This body holds a bicycle brake lever on the handlebar, outdoors; 200,000 a year. Millimetres from the pivot's centre: x along the bar toward the cable, y toward the bar, z up the pivot.
- Bar: Ø22.2, axis at y 28, z 0; 18 of its length is free. One M5 x 20 cap screw locks it at 3 Nm.
- Blade: 8 thick, enters from −x, swings 52° toward the bar. Its Ø10 bushes measure 9.7 over their flanges and need 0.1 to 0.3 play.
- Stops: a screw tip at (12.5, −10.5), pushing at 10° to x; a horn at about (6, 8).
- Return spring: the leg of its 0.8 wire bears toward +x on the body at about (5, 12), z 3.9.
- Pivot bolt: Ø5.95 shank 14.5 long, Ø7 head, M4 end with a 7 mm nut. Tightening must not pinch the blade. Load 1,100 N.
- Cable adjuster: M10 x 1, 12.2 deep, axis through (38, −22.3) at 10° to x, pushing with 1,000 N. A 1.6 wire enters sideways.

At this volume a die pays, so I cast the body in A380, then machine and paint it. The pocket opens toward −x and widens 1.5° a side, so a slide can draw it and the blade can enter.

Flat seats are milled 9.95 mm apart, which leaves the bushes 0.25 mm of play. The pivot hole is 6 mm down to a step 6.8 mm below centre, and 4.2 mm beyond. The bolt's shoulder lands on the step, and the nut, in its hexagon recess, clamps only 1.8 mm of metal. The fork can't close. The seats, the pivot hole and the threads are masked from the paint, as a coat of only 0.03 mm would stop the bolt.

The clamp ring has a 22.3 mm bore, a 3.15 mm wall and a 4 mm slit that stays open on the bar. It takes 15.5 mm of bar. The screw's seat is 10 mm from the slit's middle, just outside the ring, so it doesn't cut the wall.

The nose is tapped 14 mm deep, the last 3 mm running out into the pocket. Its 2 mm slot for the wire is open away from the bar.

The part in FreeCAD (millimetres):

```python
"""Bracket."""

import FreeCAD as App
import Part
from FreeCAD import Vector
from math import atan2, cos, radians, sin, tan

BAR_Y, RING_R = 28, 14.3
BORE_D = 22.3  # seat for the standard 22.2 mm flat handlebar
CLAMP_X, CLAMP_DROP, CLAMP_TILT, SLIT_W = 0, 15, 10, 4
EAR_TIP_R, EAR_HEAD_R, EAR_H, EAR_DRAFT, EAR_EDGE_R = 5.4, 5.8, 11, 4, 1
EAR_SIDE = [(8, 0, 0), (8, -8, 0), (12.5, -10.2, 5), (19, -24, 0), (36, -24, 0), (42.4, 0, 0)]  # y, z; the ends run out as gussets
EAR_END = 10  # from the middle of the slit to the head's seat, which lies outside the band
EAR_CORE_D, EAR_CORE_AT = 3.5, 5.5  # a cored hole under the screw thins the free ear
CLAMP_D = 5
CLAMP_TAP_L = 15.5
CLAMP_CLEAR_D = 5.5
CLAMP_SEAT_D = 9
TILT = radians(CLAMP_TILT)
CLAMP_WAY = Vector(0, cos(TILT), -sin(TILT))
CLAMP_PLANE = App.Placement(
    Vector(CLAMP_X, BAR_Y - CLAMP_DROP * sin(TILT), -CLAMP_DROP * cos(TILT)),
    App.Rotation(Vector(1, 0, 0), -90 - CLAMP_TILT),
)
NOSE_END, CABLE_ANGLE = (38, -22.3), 10
THREAD_D = 10
THREAD_PITCH = 1
NOSE_WALL = 11
NOSE_THREAD_L = 14
NOSE_DRILL_L = 15.5
WIRE_SLOT_W = 2  # passes the standard 1.6 mm brake wire
REACH_TIP = (12.5, -10.5)
CABLE_WAY = Vector(cos(radians(CABLE_ANGLE)), sin(radians(CABLE_ANGLE)), 0)
CABLE_PLANE = App.Placement(Vector(NOSE_END[0], NOSE_END[1], 0), App.Rotation(Vector(0, 0, 1), CABLE_ANGLE))


def slanted(origin, along, across, radius):
    """A corner measured from origin, along and across the line of the cable."""
    x = origin[0] + along * CABLE_WAY.x - across * CABLE_WAY.y
    y = origin[1] + along * CABLE_WAY.y + across * CABLE_WAY.x
    return x, y, radius


DIE_DRAFT, EDGE_R, CREASE_R = 1.5, 1.5, 1
BAND_LEFT, BAND_RIGHT = -8, 7.5
NECK_Z, NECK_SLOPE, NECK_BLEND_R = 8.2, 18, 45
NECK = [(BAND_LEFT, 44, 0), (BAND_LEFT, 22, 80), (-6.6, -3.5, 6), (-2.2, -8.2, 10), (3.5, -20, 0),
        (26, -20, 0), (26, -16, 0), (17.5, -15, 6), (BAND_RIGHT, 7.5, 35), (BAND_RIGHT, 44, 0)]
NOSE_Z, NOSE_END_Z, NOSE_TAPER_X, NOSE_STOCK = 9.2, 6.5, 8, 0.35
NOSE = [(2, -15.3, 2), (-1.5, -24.5, 4), (12.5, -39, 4.5), slanted(NOSE_END, NOSE_STOCK, -7.5, 2), slanted(NOSE_END, NOSE_STOCK, 6.5, 2)]
GAP_Z, POCKET_R = 4.7, 0.8
POCKET = [(-40, -45, 0), (19, -43, 0), (20, -34.6, 0), slanted(NOSE_END, -NOSE_WALL, -7.3, 1), slanted(NOSE_END, -NOSE_WALL, 5.8, 1),
          (16.5, -18, 3), slanted(REACH_TIP, 0, -3, 1.5), slanted(REACH_TIP, 0, 2.5, 2), (6.2, 5, 6), (5, 13.5, 1.5), (-40, 15.5, 0)]  # inner walls
BOSS_D, BOSS_Z, BOSS_DRAFT, BOSS_R, BOSS_FOOT_R = 11.5, 10.2, 12, 1, 0.5
HEAD_Z, HEAD_SEAT_D, HEAD_GAP = 7.7, 7.2, 0.2
PIVOT_HOLE_D, STEP_Z, STEP_HOLE_D = 6, -6.8, 4.2  # the bolt's shoulder seats on a step in the lower cheek
NUT_BOSS_Z, NUT_BOSS_DRAFT, NUT_Z, NUT_RECESS_AF, NUT_RECESS_R = -11.6, 4, -8.6, 7.2, 0.6
EYE_Z = 3.7
FLANGE_D = 10
FLANGE_T = 1.15
END_PLAY, SEAT_PLAY, SEAT_R = 0.25, 0.2, 4  # of the flanges, between flat seats in the cheeks
SEAT_Z, SEAT_HALF = EYE_Z + FLANGE_T + END_PLAY / 2, FLANGE_D / 2 + SEAT_PLAY
FAR = 42  # beyond the bracket


def outline(corners, offset=0, inset=0):
    """A closed wire from corners (x, y, radius); inset shrinks a counterclockwise one."""
    points = [Vector(x, y, offset) for x, y, _ in corners]
    edges = []
    for i, (_, _, radius) in enumerate(corners):
        back = (points[i - 1] - points[i]).normalize()
        ahead = (points[(i + 1) % len(points)] - points[i]).normalize()
        half = back.getAngle(ahead) / 2
        inward = (back + ahead).normalize()
        shift = inset if ahead.cross(back).z > 0 else -inset
        corner = points[i] + inward * (shift / sin(half))
        if radius:
            radius -= shift
        start = corner + back * (radius / tan(half))
        if i:
            edges.append(Part.LineSegment(end, start).toShape())
        else:
            first = start
        end = corner + ahead * (radius / tan(half))
        if radius:
            middle = corner + inward * (radius / sin(half) - radius)
            edges.append(Part.Arc(start, middle, end).toShape())
    edges.append(Part.LineSegment(end, first).toShape())
    return Part.Wire(edges)


def drafted(corners, height):
    """A solid that rises from an outline and narrows by the die's draft."""
    top = outline(corners, height, height * tan(radians(DIE_DRAFT)))
    return Part.makeLoft([outline(corners), top], True, True)


def crown(half):
    """The edges between the upper faces of a half and its walls."""
    rims = []
    for face in half.Faces:
        u0, u1, v0, v1 = face.ParameterRange
        if face.normalAt((u0 + u1) / 2, (v0 + v1) / 2).z > 0.1:
            rims.extend(face.Edges)
    return [e for e in half.Edges if e.CenterOfMass.z > 0.1 and sum(e.isSame(r) for r in rims) == 1]


def join(one, other, radius):
    """Two bodies in one, with a fillet along the edges where they meet."""
    old = Part.Compound(one.Edges + other.Edges)

    def is_new(edge):
        middle = edge.valueAt(edge.getParameterByLength(edge.Length / 2))
        return Part.Vertex(middle).distToShape(old)[0] > 1e-3

    body = one.fuse(other).removeSplitter()
    return body.makeFillet(radius, [e for e in body.Edges if is_new(e)])


def neck_half():
    """Clamp ring and neck above the parting."""
    slope = radians(NECK_SLOPE)
    tangent = (BAR_Y - RING_R * sin(slope), RING_R * cos(slope))
    knee = tangent[0] - (tangent[1] - NECK_Z) / tan(slope)
    blend = NECK_BLEND_R * tan(slope / 2)
    crest = radians(90 + NECK_SLOPE) / 2

    ring_start = Vector(-FAR, BAR_Y + RING_R, 0)
    ring_middle = Vector(-FAR, BAR_Y + RING_R * cos(crest), RING_R * sin(crest))
    ring_end = Vector(-FAR, *tangent)
    blend_start = Vector(-FAR, knee + blend * cos(slope), NECK_Z + blend * sin(slope))
    blend_middle = Vector(
        -FAR, knee - blend + NECK_BLEND_R * sin(slope / 2), NECK_Z + NECK_BLEND_R * (1 - cos(slope / 2))
    )
    blend_end = Vector(-FAR, knee - blend, NECK_Z)
    profile = Part.Wire(
        [
            Part.Arc(ring_start, ring_middle, ring_end).toShape(),
            Part.LineSegment(ring_end, blend_start).toShape(),
            Part.Arc(blend_start, blend_middle, blend_end).toShape(),
        ]
        + Part.makePolygon([blend_end, Vector(-FAR, -FAR, NECK_Z), Vector(-FAR, -FAR, 0), ring_start]).Edges
    )
    side = Part.Face(profile).extrude(Vector(2 * FAR, 0, 0))
    half = drafted(NECK, RING_R + 1).common(side)
    return half.makeFillet(EDGE_R, crown(half))


def nose_half():
    """The nose above the parting; it falls gently toward the adjuster."""
    run, fall = FAR - NOSE_TAPER_X, NOSE_Z - NOSE_END_Z
    radius = (run**2 + fall**2) / (2 * fall)
    angle = atan2(fall, run)
    start = Vector(NOSE_TAPER_X, -FAR, NOSE_Z)
    middle = Vector(NOSE_TAPER_X + radius * sin(angle), -FAR, NOSE_Z - radius * (1 - cos(angle)))
    end = Vector(FAR, -FAR, NOSE_END_Z)
    profile = Part.Wire(
        [Part.Arc(start, middle, end).toShape()]
        + Part.makePolygon(
            [end, Vector(FAR, -FAR, 0), Vector(-FAR, -FAR, 0), Vector(-FAR, -FAR, NOSE_Z), start]
        ).Edges
    )
    side = Part.Face(profile).extrude(Vector(0, 2 * FAR, 0))
    half = drafted(NOSE, NOSE_Z + 1).common(side)
    return half.makeFillet(EDGE_R, crown(half))


def pocket():
    """The room for the blade between the cheeks; it widens toward its mouth."""
    rise = tan(radians(DIE_DRAFT))
    corners = [
        Vector(x, -2 * FAR, side * (GAP_Z - x * rise)) for x, side in ((-FAR, -1), (FAR, -1), (FAR, 1), (-FAR, 1))
    ]
    wedge = Part.Face(Part.makePolygon(corners + corners[:1])).extrude(Vector(0, 4 * FAR, 0))
    room = Part.Face(outline(POCKET, -2 * GAP_Z)).extrude(Vector(0, 0, 4 * GAP_Z)).common(wedge)
    rims = [e for e in room.Edges if abs(e.tangentAt(e.FirstParameter).z) < 0.5]
    return room.makeFillet(POCKET_R, rims)


def ear():
    """The lug under the ring that takes the clamp screw; its flanks and ends are drafted."""
    lean = radians(EAR_DRAFT)
    sections = []
    for along, r in ((-1.5 * RING_R, EAR_TIP_R), (RING_R, EAR_HEAD_R)):
        x, y = r * cos(lean), r * sin(lean)
        top = x + (y + EAR_H) * tan(lean)
        start, end = Vector(x, y, along), Vector(-x, y, along)
        arc = Part.Arc(start, Vector(0, r, along), end).toShape()
        flanks = Part.makePolygon([end, Vector(-top, -EAR_H, along), Vector(top, -EAR_H, along), start])
        sections.append(Part.Wire([arc] + flanks.Edges))
    lug = Part.makeLoft(sections, True)
    lug.Placement = CLAMP_PLANE
    side = Part.Face(outline(EAR_SIDE, -RING_R)).extrude(Vector(0, 0, 2 * RING_R))
    side = side.rotated(Vector(0, 0, 0), Vector(1, 1, 1), 120)  # x, y, z to y, z, x
    lug = lug.common(side)

    def at_end(edge):
        """Whether an edge runs around one of the ends, below the gusset's root."""
        center = edge.CenterOfMass
        return center.z < EAR_SIDE[1][1] - 0.1 and not EAR_SIDE[3][0] < center.y < EAR_SIDE[4][0]

    rims = [e for e in lug.Edges if abs(e.tangentAt(e.FirstParameter).x) < 0.5 and at_end(e)]
    lug = lug.makeFillet(EAR_EDGE_R, rims)
    core = Part.makeCone(
        EAR_CORE_D / 2,
        EAR_CORE_D / 2 + EAR_H * tan(lean),
        EAR_H,
        CLAMP_PLANE.Base + CLAMP_WAY * EAR_CORE_AT,
        Vector(0, 0, -1),
    )
    return lug.cut(core)


def boss(height, draft):
    """A round boss on the outside of a cheek."""
    length = height - NECK_Z + 1
    stub = Part.makeCone(BOSS_D / 2, BOSS_D / 2 - length * tan(radians(draft)), length, Vector(0, 0, NECK_Z - 1))
    return stub.makeFillet(BOSS_R, [e for e in stub.Edges if e.CenterOfMass.z > height - 0.1])


def nut_recess():
    """The drafted hexagonal recess for the nut."""
    depth = NUT_Z - NUT_BOSS_Z + 1
    sections = []
    for z, grow in ((NUT_Z, 0), (NUT_Z - depth, depth * tan(radians(2 * DIE_DRAFT)))):
        r = (NUT_RECESS_AF / 2 + grow) / cos(radians(30))
        corners = [(r * cos(radians(a)), r * sin(radians(a)), NUT_RECESS_R + grow) for a in range(0, 360, 60)]
        sections.append(outline(corners, z))
    return Part.makeLoft(sections, True, True)


def bracket_body():
    """The bracket's outer form, without pocket and holes."""
    middle, up = Vector(0, 0, 0), Vector(0, 0, 1)
    body = join(neck_half(), nose_half(), CREASE_R)
    body = body.fuse(body.mirror(middle, up)).removeSplitter()
    for stub in (boss(BOSS_Z, BOSS_DRAFT), boss(-NUT_BOSS_Z, NUT_BOSS_DRAFT).mirror(middle, up)):
        body = join(body, stub, BOSS_FOOT_R)
    body = body.fuse(ear()).removeSplitter()
    return body.cut(nut_recess())


bracket = bracket_body().cut(pocket())

# handlebar
bracket = bracket.cut(Part.makeCylinder(BORE_D / 2, FAR, Vector(-FAR / 2, BAR_Y, 0), Vector(1, 0, 0)))

# clamp slit and screw
slit = Part.makeBox(FAR, CLAMP_DROP, SLIT_W, Vector(-FAR / 2, -CLAMP_DROP / 2, -SLIT_W / 2))
slit.Placement = CLAMP_PLANE
bracket = (
    bracket.cut(slit)
    .cut(Part.makeCylinder(CLAMP_D / 2, CLAMP_TAP_L, CLAMP_PLANE.Base, CLAMP_WAY * -1))
    .cut(Part.makeCylinder(CLAMP_CLEAR_D / 2, EAR_END, CLAMP_PLANE.Base, CLAMP_WAY))
    .cut(Part.makeCylinder(CLAMP_SEAT_D / 2, FAR, CLAMP_PLANE.Base + CLAMP_WAY * EAR_END, CLAMP_WAY))
)

# flange seats
seats = Part.makeBox(
    FAR, 2 * (SEAT_HALF + SEAT_R), 2 * SEAT_Z, Vector(SEAT_HALF - FAR, -SEAT_HALF - SEAT_R, -SEAT_Z)
)
seats = seats.makeFillet(SEAT_R, [e for e in seats.Edges if abs(e.tangentAt(e.FirstParameter).x) > 0.5])
bracket = bracket.cut(seats)

# pivot bolt
bracket = (
    bracket.cut(Part.makeCylinder(STEP_HOLE_D / 2, 2 * FAR, Vector(0, 0, -FAR)))
    .cut(Part.makeCylinder(PIVOT_HOLE_D / 2, FAR, Vector(0, 0, STEP_Z)))
    .cut(Part.makeCylinder(HEAD_SEAT_D / 2, FAR, Vector(0, 0, HEAD_Z - HEAD_GAP)))
)

# cable adjuster and wire slot
stock = Part.makeBox(2 * NOSE_STOCK, FAR, FAR, Vector(0, -FAR / 2, -FAR / 2))
stock.Placement = CABLE_PLANE
wire_slot = Part.makeBox(FAR, FAR, WIRE_SLOT_W, Vector(-FAR, -FAR, -WIRE_SLOT_W / 2))
wire_slot.Placement = CABLE_PLANE
bracket = (
    bracket.cut(stock)
    .cut(Part.makeCylinder(THREAD_D / 2, NOSE_THREAD_L, CABLE_PLANE.Base, CABLE_WAY * -1))
    .cut(Part.makeCylinder((THREAD_D - THREAD_PITCH) / 2, NOSE_DRILL_L, CABLE_PLANE.Base, CABLE_WAY * -1))
    .cut(wire_slot)
)

result = bracket.removeSplitter()
Part.show(result)
```
